Ten of these a year are needed. The piece hangs a robot's leg from its yaw drive and carries the hip's roll axis. Datum: the point where the vertical yaw axis crosses the roll axis, y to the rear.
- Above: a hub's flat face at z = 45 mm, with a 9.9 mm boss 2 mm long. Eight M2.5 screws on a 22 mm circle pass up through it.
- Roll axis: a servo horn facing forward at y = −68.5 and an idler facing back at y = 30.9. Both are 28 mm across, with M2.5 threads on a 22 mm circle and 10 mm hubs 2 mm proud. The leg is fitted from below.
- Under it, the thigh's cheeks, 27.5 to 34 mm out and 18 mm high, roll 30° each way.
- It yaws 30° each way and must stay within 58 mm of the yaw axis sideways.
- 6 N m stall on both axes; 2.4 N m in walking.

The leg's moment tries to open this fork at its corners. I print it in PETG on its side, so that the layers run round the fork and the load doesn't peel them apart.

The beam is 41 mm wide and 10 mm deep, with a keel that makes it 15 mm in the middle. The keel's flanks are bevelled, which lets the thigh's cheeks come up past it at 30° of roll. The front cheek is 10.5 mm thick at its middle and takes the horn; the rear one is 7 mm and only holds the idler. Turned 30°, the rounded front corner reaches 54 mm sideways, inside the 58 mm.

Grooves 10.4 mm wide run to the cheeks' lower ends, so the fork passes over both hubs. The screw holes are drilled to 2.55 mm and act as pins. At stall seven screws in 6 mm of plastic bear 5.2 MPa.

The part in CadQuery (millimetres):

```python
"""Hip yoke."""

import math
import cadquery as cq

HORN_FACE = 24
HORN_T = 4
HORN_PCD = 22
HUB_D = 10
HUB_H = 2
IDLER_FLOAT = 0.3
M25_CBORE = 5.4
CBORE_L = 22
M25_FIT = 2.55  # drilled to the screws' own size in a jig: they clock a link to its horn, and carry the torque as pins
RING_GRIP, NOSE_GRIP = 4, 6  # plastic under the washers of a horn's screws, and in the yoke's thick front cheek
GROOVE_W, GROOVE_H, FLARE = HUB_D + 0.4, HUB_H + 0.4, 4  # passes the hub as a fork slides on
LEAD_IN = 0.6
LEAD_L = 2
EDGE_BREAK = 0.3
CORNER_R = 2
ROLL_Y = -44.5  # middle plane of the roll servo
BRACKET_T = 1.52
BRACKET_Y = 24.5
STUB_COLLAR = 0.6
FRONT_SEAT = ROLL_Y - HORN_FACE
STUB_Y = BRACKET_Y + BRACKET_T
REAR_SEAT = STUB_Y + STUB_COLLAR + IDLER_FLOAT + HORN_T
PELVIS_Z0 = 46
YOKE_W, YOKE_FRONT, YOKE_BACK, YOKE_TOP = 41, -79, 41, PELVIS_Z0 - 1
BEAM_LOW, RIB_LOW, RIB_W = 35, 30, 29
YOKE_NOSE, YOKE_NOSE_R, CHEEK_LOW, CHEEK_R, CHEEK_BLEND, NOTCH_H = 4.5, 4, -19, 7, 1.8, 3.5
REAR_CHEEK_W, REAR_CHEEK_T, BEAM_GRIP = 38, 7, 5
DOWN = (0, 0, -1)
AHEAD = (0, -1, 0)
BEHIND = (0, 1, 0)


def facing(origin, out, up):
    """A place whose z points along out and whose y points along up."""
    return cq.Plane(origin=origin, xDir=cq.Vector(up).cross(cq.Vector(out)), normal=out)


def ring(full=False):
    """The holes of a horn; in a fork the first lies over the hub's groove, and takes no screw."""
    return [(HORN_PCD / 2 * math.sin(k * math.pi / 4), HORN_PCD / 2 * math.cos(k * math.pi / 4)) for k in range(0 if full else 1, 8)]


def horn_seat(place, mouth, full=False, grip=RING_GRIP):
    """What a cheek leaves free for a horn or idler whose face is z = 0 of place: fitted holes with counterbores, and the hub's groove, which opens at y = mouth."""
    holes = cq.Workplane(place).pushPoints(ring(full)).circle(M25_FIT / 2).extrude(grip)
    cbores = cq.Workplane(place).workplane(offset=grip).pushPoints(ring(full)).circle(M25_CBORE / 2).extrude(CBORE_L)
    groove = cq.Workplane(place).workplane(offset=-1)
    if mouth:
        half, start = GROOVE_W / 2, mouth - 1
        groove = (
            groove.moveTo(half, 0)
            .lineTo(half, start)
            .lineTo(half + FLARE, start + FLARE)
            .lineTo(-half - FLARE, start + FLARE)
            .lineTo(-half, start)
            .lineTo(-half, 0)
            .threePointArc((0, -half), (half, 0))
            .close()
        )
    else:
        groove = groove.circle(GROOVE_W / 2)
    return holes.union(cbores).union(groove.extrude(GROOVE_H + 1))


def roll_fork(z, way):
    return [facing((0, FRONT_SEAT, z), AHEAD, way), facing((0, REAR_SEAT, z), BEHIND, way)]


YOKE_SEATS = roll_fork(0, DOWN)
YOKE_HUB = facing((0, 0, YOKE_TOP), DOWN, BEHIND)

plan = (
    cq.Workplane("XY", origin=(0, 0, CHEEK_LOW - EDGE_BREAK))
    .moveTo(-YOKE_W / 2, YOKE_FRONT + YOKE_NOSE)
    .threePointArc((0, YOKE_FRONT), (YOKE_W / 2, YOKE_FRONT + YOKE_NOSE))
    .lineTo(YOKE_W / 2, YOKE_BACK)
    .lineTo(-YOKE_W / 2, YOKE_BACK)
    .close()
    .extrude(YOKE_TOP - CHEEK_LOW + 2)
)
plan = plan.edges("|Z").edges("<Y").fillet(YOKE_NOSE_R)
plan = plan.edges("|Z").edges(">Y").fillet(CORNER_R)
plan = plan.faces("<Z").edges().fillet(CHEEK_BLEND)  # rounds the front cheek's lower front edge; the rear cheek lies clear of it

# beam, with its keel
yoke = (
    cq.Workplane("XZ", origin=(0, YOKE_BACK, 0))
    .polyline([
        (-YOKE_W / 2, YOKE_TOP),
        (-YOKE_W / 2, BEAM_LOW),
        (-RIB_W / 2, RIB_LOW),
        (RIB_W / 2, RIB_LOW),
        (YOKE_W / 2, BEAM_LOW),
        (YOKE_W / 2, YOKE_TOP),
    ])
    .close()
    .extrude(YOKE_BACK - FRONT_SEAT)
)
for y, width, thick in ((FRONT_SEAT, YOKE_W, FRONT_SEAT - YOKE_FRONT + 1), (REAR_SEAT + REAR_CHEEK_T, REAR_CHEEK_W, REAR_CHEEK_T)):  # cheeks
    cheek = (
        cq.Workplane("XZ", origin=(0, y, 0))
        .center(0, (YOKE_TOP + CHEEK_LOW) / 2)
        .rect(width, YOKE_TOP - CHEEK_LOW)
        .extrude(thick)
        .edges("|Y")
        .edges("<Z")
        .fillet(CHEEK_R)
    )
    yoke = yoke.union(cheek)
for y, way in ((FRONT_SEAT, 1), (REAR_SEAT, -1)):  # lead-in at the mouth of the fork
    lead = (
        cq.Workplane("YZ")
        .polyline([(y, CHEEK_LOW), (y, CHEEK_LOW + LEAD_L), (y - way * LEAD_IN, CHEEK_LOW)])
        .close()
        .extrude(YOKE_W, both=True)
    )
    yoke = yoke.cut(lead)
yoke = yoke.intersect(plan)
yoke = yoke.cut(horn_seat(YOKE_HUB, 0, True, grip=BEAM_GRIP))
for seat, full, grip in zip(YOKE_SEATS, (True, False), (NOSE_GRIP, RING_GRIP)):
    yoke = yoke.cut(horn_seat(seat, -CHEEK_LOW, full, grip=grip))
notch = cq.Workplane("XY", origin=(0, YOKE_FRONT - 1, CHEEK_LOW)).box(
    GROOVE_W, FRONT_SEAT - YOKE_FRONT + 1, NOTCH_H, centered=(True, False, False)
)
yoke = yoke.cut(notch)

result = yoke
```
